This is the complete single-use vessel for 2 mL laboratory samples, closure included. Heights are measured from the tip of its bottom.

- Body 10.8 mm across, under a rim 13 mm across and 1.2 mm thick; rim top at 39 to 40.6 mm.
- Hangs in holes of 11.0 mm (rotor) to 11.6 mm (rack).
- Shut head at most 13.5 mm wide, 22 mm long and 3 mm above the rim.
- Contents visible, with levels readable at every 0.5 mL.
- Spun full at 22,000 g, tilted 45 degrees.
- Holds 1.8 bar at 100 °C without opening.
- Closure stays attached; one thumb opens it with 20 N at most and shuts it with 50 N at most.
- Stored at -86 °C, autoclaved open at 121 °C, sterilised by irradiation, wiped with ethanol and bleach.
- 50 million a year, at 1.5 cents each.

The price leaves little for a separate cap and gasket, so tube, hinge and lid are one injection moulding in medical polypropylene, which folds without cracking and stands 121 °C. The grade must be one stabilised for irradiation, which turns plain polypropylene brittle, so that the hinge would crack. It is moulded open, with the parting through the hinge bands.

With the outside fixed, the wall trades against volume: 0.69 mm just below the seal, 0.87 mm at the foot, where spinning loads it most. That puts the 2.0 mL line at 34.9 mm, 1.5 mm below the plug.

A 9.64 mm bead on the hollow plug seals in a band of about 9.48 mm. In boiling the lid is pushed up with 13 N, so a barb also grips 0.3 mm under a catch on the rim. Lifting the nose bends the lid plate and frees it. Ten lugs under the rim, with the foot of the hinge arm, carry the tube and keep the hook 0.2 mm off the holder.

Two hinge bands, 0.3 mm thick, fold at 14% surface strain or more. At full speed the lugs bed in, so the rotor must support the bottom too.

CAD program (FreeCAD, mm):

```python
"""Tube."""

import FreeCAD as App
import Part
from FreeCAD import Vector
import math

BODY_D, WALL_DRAFT = 10.8, 0.3  # the polished outside shrinks off the cavity, and tapers less than the bore
RIM_Z, FLANGE_D, FLANGE_T = 40.2, 13, 1.2
EDGE_R, CATCH_R = 0.3, 0.15  # upper and lower edge of the flange
DRAFT, ROOT_R = 1, 0.2  # sides of flange, arm, lid and hook; inside corners at flange, ridge, plug and barb
BOTTOM_H, BOTTOM_R, TIP_R = 7.5, 9.5, 2.8
NECK_Z, SEAM = 37, 0.02  # the wall is set in from the neck, and the bullet end from the wall, each at a fine seam
DIMPLE_D, DIMPLE_DEPTH = 1.2, 0.05  # keeps the gate's scar off the rotor's floor
LUGS, LUG_W, LUG_H, LUG_REACH, LUG_DRAFT, LUG_R = 10, 2.1, 0.9, 6.1, 8, 0.25  # evenly spaced
LEAD_D, LEAD_H, MOUTH_D, MOUTH_END, SEAL_D, SEAL_TOP, CORE_DRAFT = 10.7, 0.8, 9.7, 38.5, 9.5, 38, 0.5
SEAL_END, STEP_H, BORE_D, BOTTOM_WALL = 35.8, 0.5, 9.35, 0.85
MARKS = [(11.8, 50), (19.7, 125), (27.4, 50), (34.9, 125)]
MARK_H, MARK_LINES = 1, 25  # each is a matt band of fine engraved lines
PATCH_Z, PATCH_H, PATCH_SPAN = 13, 20, 120  # frosted writing patch on the far side
MATT_DEPTH = 0.01  # no more than the wall shrinks off the cavity, so that nothing drags
ARM_END, GUSSET_KNEE, HINGE_X, BAND_T, PEG_X, PEG_D = 8.6, 6.3, 10.4, 0.3, 10, 0.65
ARM_W, GUSSET_T = 5, 1
BAND_W, BAND_GAP, BAND_ROOT_R = 1.7, 1.2, 0.3
PEG_H, BRIDGE_L, GROOVE_X, GROOVE_W, GROOVE_DEPTH = 1.8, 0.7, 7.6, 1, 0.7
SHUT = 180
LID_L, LID_X, LID_H, LID_R = 17, 0.7, 1.8, 0.45
NOSE_X, RAMP_X, PLATE_T, DISH_D, DISH_DEPTH = -9.7, 6.6, 0.8, 7.6, 0.2
LID_W, RIDGE_T, HEEL_X, NOSE_W, NOSE_R, SHOULDER_R = 13.2, 0.7, 7.2, 6.2, 2, 0.8
PLUG_END = 36.4
PLUG_D, PLUG_WALL, PLUG_LIP, PLUG_ROOT_R = 9.4, 0.65, 0.35, 0.5
SQUEEZE, BEAD_LEAD, BEAD_LAND, BEAD_BACK = 0.14, 0.4, 0.4, 0.5
HOOK_X, HOOK_R, HOOK_FACE, HOOK_EDGE_R = -7.35, 1.9, -6.75, 0.25
HOOK_W, POST_X, POCKET_W = 3.4, -7.55, 2
BARB_GRIP, BARB_PLAY, BARB_RAMP, LIP_R = 0.3, 0.1, 15, 0.08  # the ramp eases the release, yet locks under pressure
CATCH_X, CATCH_W, CATCH_LAND, CATCH_RAMP = -6.6, 3.8, 0.3, 22
FLANGE_Z = RIM_Z - FLANGE_T
LUG_Z = FLANGE_Z - LUG_H
TOP_Z = RIM_Z + LID_H
CEILING_Z = TOP_Z - PLATE_T
PARTING_Z = FLANGE_Z + BAND_T / 2  # the middle of the bands; all draft runs both ways from here
LID_PARTING_Z = 2 * RIM_Z - PARTING_Z
LATCH_Z = FLANGE_Z - BARB_PLAY
BARB_X = CATCH_X + BARB_GRIP
HINGE = Vector(HINGE_X, 0, RIM_Z)


def slant(length, angle):
    """How far a face that leans by an angle moves aside over a length."""
    return length * math.tan(math.radians(angle))


def neck_r(z):
    """Outside radius of the neck at a height."""
    return BODY_D / 2 - slant(LUG_Z - z, WALL_DRAFT)


def wall_r(z):
    """Outside radius of the wall at a height."""
    return neck_r(z) - SEAM


def arc(centre, start, end):
    """The shorter arc about a centre."""
    middle = (start + end) * 0.5 - centre
    return Part.Arc(start, centre + middle.normalize() * (start - centre).Length, end).toShape()


def polyline(*points):
    """Lines through (x, z) points in the XZ plane."""
    return Part.makePolygon([Vector(x, 0, z) for x, z in points])


def polygon(*points):
    """Face with (x, z) corners in the XZ plane."""
    return Part.Face(polyline(*points, points[0]))


def prism(face, width):
    """A face in the XZ plane, extruded evenly to both sides."""
    return face.translated(Vector(0, -width / 2, 0)).extrude(Vector(0, width, 0))


def block(x_min, x_max, width, start, end, angle):
    """A box from one height to another, whose sides lean in by an angle on the way."""
    wires = []
    for z, inset in ((start, 0), (end, slant(abs(end - start), angle))):
        low, high, side = x_min + inset, x_max - inset, width / 2 - inset
        corners = [(low, -side), (high, -side), (high, side), (low, side), (low, -side)]
        wires.append(Part.makePolygon([Vector(x, y, z) for x, y in corners]))
    return Part.makeLoft(wires, True, True)


def loop(arcs, z, inset=0):
    """Outline of arcs (x, y, radius, start angle, end angle) joined by lines, set in evenly. Clockwise arcs are hollow."""
    runs = []
    for x, y, radius, start, end in arcs:
        r = radius - inset if end > start else radius + inset
        angles = [math.radians(a) for a in (start, (start + end) / 2, end)]
        runs.append([Vector(x + r * math.cos(a), y + r * math.sin(a), z) for a in angles])
    edges = []
    for run, following in zip(runs, runs[1:] + runs[:1]):
        edges.append(Part.Arc(*run).toShape())
        if (following[0] - run[2]).Length > 1e-6:
            edges.append(Part.makeLine(run[2], following[0]))
    return Part.Wire(edges)


def edges_at(shape, z):
    """Edges that are centred at a height."""
    return [e for e in shape.Edges if abs(e.CenterOfMass.z - z) < 1e-4]


def ring_at(shape, radius, z):
    """The full circle of a radius at a height."""
    return [e for e in edges_at(shape, z) if abs(e.Length - 2 * math.pi * radius) < 1e-3]


def bullet(start_x, inset):
    """Start, end and edges of the bottom's two tangent arcs, on a face that lies inset under the outside."""
    tip = Vector(0, 0, math.sqrt(TIP_R**2 - (DIMPLE_D / 2) ** 2))
    end = Vector(wall_r(BOTTOM_H) - SEAM, 0, BOTTOM_H)
    # The centre of the large arc lies BOTTOM_R from the end and BOTTOM_R - TIP_R from the tip's centre
    reach, span = BOTTOM_R - TIP_R, (end - tip).Length
    along = (span**2 + reach**2 - BOTTOM_R**2) / (2 * span)
    way = (end - tip).normalize()
    centre = tip + way * along + Vector(-way.z, 0, way.x) * math.sqrt(reach**2 - along**2)
    start = Vector(start_x, 0, tip.z - math.sqrt((TIP_R - inset) ** 2 - start_x**2))
    blend = tip + (tip - centre).normalize() * (TIP_R - inset)
    end = end + (centre - end).normalize() * inset
    return (start.x, start.z), (end.x, end.z), [arc(tip, start, blend), arc(centre, blend, end)]


def make_bore():
    """The room inside the tube."""
    low, end, arcs = bullet(0, BOTTOM_WALL)
    sides = polyline(end, (BORE_D / 2, SEAL_END - STEP_H),
                     (SEAL_D / 2 - slant(SEAL_TOP - SEAL_END, CORE_DRAFT), SEAL_END), (SEAL_D / 2, SEAL_TOP),
                     (MOUTH_D / 2, MOUTH_END), (MOUTH_D / 2 + slant(RIM_Z - LEAD_H - MOUTH_END, DRAFT), RIM_Z - LEAD_H),
                     (LEAD_D / 2, RIM_Z), (0, RIM_Z), low)
    return Part.Face(Part.Wire(arcs + sides.Edges)).revolve(Vector(), Vector(0, 0, 1), 360)


def make_lug():
    corner = 2 * LUG_R
    near, far, side = LUG_REACH - LUG_W + corner, LUG_REACH - corner, LUG_W / 2 - corner
    plan = [(far, side, corner, 0, 90), (near, side, corner, 90, 180),
            (near, -side, corner, 180, 270), (far, -side, corner, 270, 360)]
    lug = Part.makeLoft([loop(plan, FLANGE_Z), loop(plan, LUG_Z, slant(LUG_H, LUG_DRAFT))], True, True)
    return lug.makeFillet(LUG_R, edges_at(lug, LUG_Z))


def make_arm():
    """The hinge arm, on two gussets that rise to the bands."""
    upper, lower = [block(0, ARM_END, ARM_W, PARTING_Z, end, DRAFT) for end in (RIM_Z, LUG_Z)]
    below = prism(polygon((GUSSET_KNEE, LUG_Z), (ARM_END, LUG_Z), (ARM_END, FLANGE_Z)), 2 * ARM_W)
    between = block(-HINGE_X, HINGE_X, ARM_W - 2 * GUSSET_T, FLANGE_Z, FLANGE_Z - FLANGE_T, -DRAFT)
    return upper.fuse(lower).cut(below).cut(between)


def make_catch():
    """The straight ledge at the front of the flange that the barb snaps under."""
    catch = block(CATCH_X, 0, CATCH_W, FLANGE_Z, RIM_Z, DRAFT)
    return catch.makeFillet(CATCH_R, edges_at(catch, FLANGE_Z))


def make_matt():
    """What the graduations and the writing patch take out of the wall."""
    flanks = 2 * MARK_LINES
    areas = [([(top - MARK_H * i / flanks, MATT_DEPTH if i % 2 else MATT_DEPTH / 10) for i in range(flanks + 1)], -90, span) for top, span in MARKS]
    areas.append(([(PATCH_Z + PATCH_H, MATT_DEPTH), (PATCH_Z, MATT_DEPTH)], 90, PATCH_SPAN))
    matt = []
    for floor, middle, span in areas:
        face = polygon(*[(wall_r(z) - depth, z) for z, depth in floor], (FLANGE_D / 2, floor[-1][0]), (FLANGE_D / 2, floor[0][0]))
        face.rotate(Vector(), Vector(0, 0, 1), middle - span / 2)
        matt.append(face.revolve(Vector(), Vector(0, 0, 1), span))
    return matt


def make_body():
    start, end, arcs = bullet(DIMPLE_D / 2, 0)
    lug, catch, arm, bore, matt = make_lug(), make_catch(), make_arm(), make_bore(), make_matt()
    root, under, over = (neck_r(FLANGE_Z), FLANGE_Z), (FLANGE_D / 2, FLANGE_Z), (FLANGE_D / 2 - slant(FLANGE_T, DRAFT), RIM_Z)
    # Bottom with its dimple, wall, neck and flange
    sides = polyline(end, (wall_r(BOTTOM_H), BOTTOM_H), (wall_r(NECK_Z), NECK_Z), (neck_r(NECK_Z), NECK_Z),
                     root, under, over, (0, RIM_Z), (0, DIMPLE_DEPTH), (DIMPLE_D / 2 - DIMPLE_DEPTH, DIMPLE_DEPTH), start)
    body = Part.Face(Part.Wire(arcs + sides.Edges)).revolve(Vector(), Vector(0, 0, 1), 360)
    for corner, radius in ((root, ROOT_R), (under, CATCH_R), (over, EDGE_R)):
        body = body.makeFillet(radius, ring_at(body, *corner))
    body.rotate(Vector(), Vector(0, 0, 1), 180 / LUGS)  # hides the seam of the round faces in a lug and the arm
    # Lugs, on which the tube hangs in its holder
    lugs = [lug.rotated(Vector(), Vector(0, 0, 1), 90 + i * 360 / LUGS) for i in range(LUGS)]
    # Catch, with a ramp that leads the barb out
    body = body.multiFuse(lugs + [catch])
    ramp = polygon((CATCH_X, FLANGE_Z + CATCH_LAND), (CATCH_X + slant(FLANGE_T - CATCH_LAND, CATCH_RAMP), RIM_Z), (CATCH_X, RIM_Z))
    body = body.cut(prism(ramp, FLANGE_D))
    return body.fuse(arm).cut(bore).cut(matt).removeSplitter()


def make_hollow():
    """The room inside the lid's ridge, and a pocket in the nose. The thin plate between plug and nose is the latch's spring."""
    half, radius = (LID_L - LID_W) / 2, LID_W / 2 - RIDGE_T
    plan = [(LID_X + half, 0, radius, -90, 90), (LID_X - half, 0, radius, 90, 270)]
    slot = Part.makeLoft([loop(plan, RIM_Z), loop(plan, CEILING_Z, slant(CEILING_Z - RIM_Z, DRAFT))], True, True)
    room = slot.common(block(BARB_X, HEEL_X, LID_W, RIM_Z, CEILING_Z, DRAFT))
    pocket = block(NOSE_X + RIDGE_T, POST_X, POCKET_W, RIM_Z, CEILING_Z, DRAFT)
    return [s.makeFillet(ROOT_R, edges_at(s, CEILING_Z)) for s in (room, pocket)]


def make_hook():
    back, foot, reach = HOOK_X - HOOK_R, RIM_Z - HOOK_R, BARB_X - HOOK_FACE
    lip = Vector(BARB_X, 0, LATCH_Z - slant(BARB_GRIP - CATCH_R, BARB_RAMP))
    root = Vector(HOOK_FACE, 0, lip.z + slant(reach, BARB_RAMP))
    # The barb's round end is its lead-in, and its holding face is ramped
    rise = lip.z - foot
    barb_r = (reach**2 + rise**2) / (2 * rise)
    edges = [arc(Vector(HOOK_X, 0, RIM_Z), Vector(back, 0, RIM_Z), Vector(HOOK_X, 0, foot)),
             Part.makeLine(Vector(HOOK_X, 0, foot), Vector(HOOK_FACE, 0, foot)),
             arc(Vector(HOOK_FACE, 0, foot + barb_r), Vector(HOOK_FACE, 0, foot), lip)]
    edges += polyline((lip.x, lip.z), (root.x, root.z), (HOOK_FACE, RIM_Z), (back, RIM_Z)).Edges
    hook = prism(Part.Face(Part.Wire(edges)), 2 * HOOK_W)
    hook = hook.makeFillet(ROOT_R, [e for e in hook.Edges if e.CenterOfMass.isEqual(root, 1e-3)])
    hook = hook.common(block(2 * NOSE_X, 0, HOOK_W, RIM_Z, NECK_Z, DRAFT))
    hook = hook.makeFillet(HOOK_EDGE_R, [e for e in hook.Edges if abs(e.CenterOfMass.y) > POCKET_W / 2
                                         and min(v.Z for v in e.Vertexes) < foot + 1e-3])
    hook = hook.makeFillet(LIP_R, [e for e in hook.Edges if e.CenterOfMass.isEqual(lip, 1e-3)])
    # Cored from behind, which leaves a post between two cheeks
    return hook.cut(block(POST_X - HOOK_R, POST_X, POCKET_W, RIM_Z, foot, -DRAFT))


def make_plan():
    """Arcs of the lid's outline: an oval, cut off at the heel, with a nose."""
    half, radius = (LID_L - LID_W) / 2, LID_W / 2
    front, rear = LID_X - half, LID_X + half
    shoulder_y = NOSE_W / 2 + SHOULDER_R
    shoulder = math.asin(shoulder_y / (radius + SHOULDER_R))
    shoulder_x = front - (radius + SHOULDER_R) * math.cos(shoulder)
    heel_x = ARM_END - SHOULDER_R
    heel = math.acos((heel_x - rear) / (radius - SHOULDER_R))
    heel_y = (radius - SHOULDER_R) * math.sin(heel)
    shoulder, heel = math.degrees(shoulder), math.degrees(heel)
    side = [(heel_x, heel_y, SHOULDER_R, 0, heel),
            (rear, 0, radius, heel, 90),
            (front, 0, radius, 90, 180 - shoulder),
            (shoulder_x, shoulder_y, SHOULDER_R, -shoulder, -90),
            (NOSE_X + NOSE_R, NOSE_W / 2 - NOSE_R, NOSE_R, 90, 180)]
    return side + [(x, -y, r, 360 - end, 360 - start) for x, y, r, start, end in reversed(side)]


def make_lid():
    """The lid as it lies when shut."""
    hollow, hook, plan = make_hollow(), make_hook(), make_plan()
    # Oval plate with its nose, and under it the ridge that stops on the flange
    lid = Part.makeLoft([loop(plan, z, slant(abs(z - LID_PARTING_Z), DRAFT)) for z in (RIM_Z, LID_PARTING_Z, TOP_Z)], True, True)
    lid = lid.makeFillet(LID_R, edges_at(lid, TOP_Z))
    lid = lid.makeFillet(EDGE_R, edges_at(lid, RIM_Z))
    lid = lid.cut(hollow)
    # Ramp down to the bands
    lid = lid.cut(prism(polygon((RAMP_X, TOP_Z), (ARM_END, RIM_Z + FLANGE_T), (ARM_END, TOP_Z)), LID_W))
    # Shallow dish in the top
    dish_r = ((DISH_D / 2) ** 2 + DISH_DEPTH**2) / (2 * DISH_DEPTH)
    lid = lid.cut(Part.makeSphere(dish_r, Vector(0, 0, TOP_Z - DISH_DEPTH + dish_r)))
    # Hollow plug; its bead is ramped both ways, to enter the mouth and to strip from the tool
    stem, bead, crest = PLUG_D / 2, (SEAL_D + SQUEEZE) / 2, PLUG_END + BEAD_LEAD
    inside, outside = stem - PLUG_WALL, stem + slant(CEILING_Z - crest, CORE_DRAFT)
    lip = inside + slant(CEILING_Z - PLUG_END, CORE_DRAFT)
    plug = polygon((inside, CEILING_Z), (lip, PLUG_END), (lip + PLUG_LIP, PLUG_END),
                   (bead, crest), (bead, crest + BEAD_LAND), (stem, crest + BEAD_LAND + BEAD_BACK), (outside, CEILING_Z))
    lid = lid.fuse(plug.revolve(Vector(), Vector(0, 0, 1), 360))
    for root, radius in ((inside, ROOT_R), (outside, PLUG_ROOT_R)):
        lid = lid.makeFillet(radius, ring_at(lid, root, CEILING_Z))
    return lid.fuse(hook).removeSplitter()


body, lid = make_body(), make_lid()
# Hinge bands, rounded into the arm and the lid
bands = [Part.makeBox(2 * (HINGE_X - ARM_END + BAND_T), BAND_W, BAND_T, Vector(ARM_END - BAND_T, y, FLANGE_Z))
         for y in (BAND_GAP / 2, -BAND_GAP / 2 - BAND_W)]
tube = body.multiFuse([lid.rotated(HINGE, Vector(0, -1, 0), -SHUT)] + bands)
tube = tube.makeFillet(BAND_ROOT_R, [e for e in edges_at(tube, FLANGE_Z + BAND_T) if abs(e.Length - BAND_W) < 1e-3])
# Groove, bridge and peg
groove_z = RIM_Z - GROOVE_DEPTH
tube = tube.cut(block(GROOVE_X, 2 * HINGE_X - GROOVE_X, GROOVE_W, groove_z, groove_z + FLANGE_T, -DRAFT))
bridge = Part.makeBox(BRIDGE_L, BAND_GAP, BAND_T, Vector(PEG_X - BRIDGE_L / 2, -BAND_GAP / 2, FLANGE_Z))
peg = Part.makeCone(PEG_D / 2, PEG_D / 2 - slant(PEG_H, DRAFT), PEG_H, Vector(PEG_X, 0, FLANGE_Z + BAND_T))

result = tube.multiFuse([bridge, peg]).removeSplitter()
Part.show(result)
```
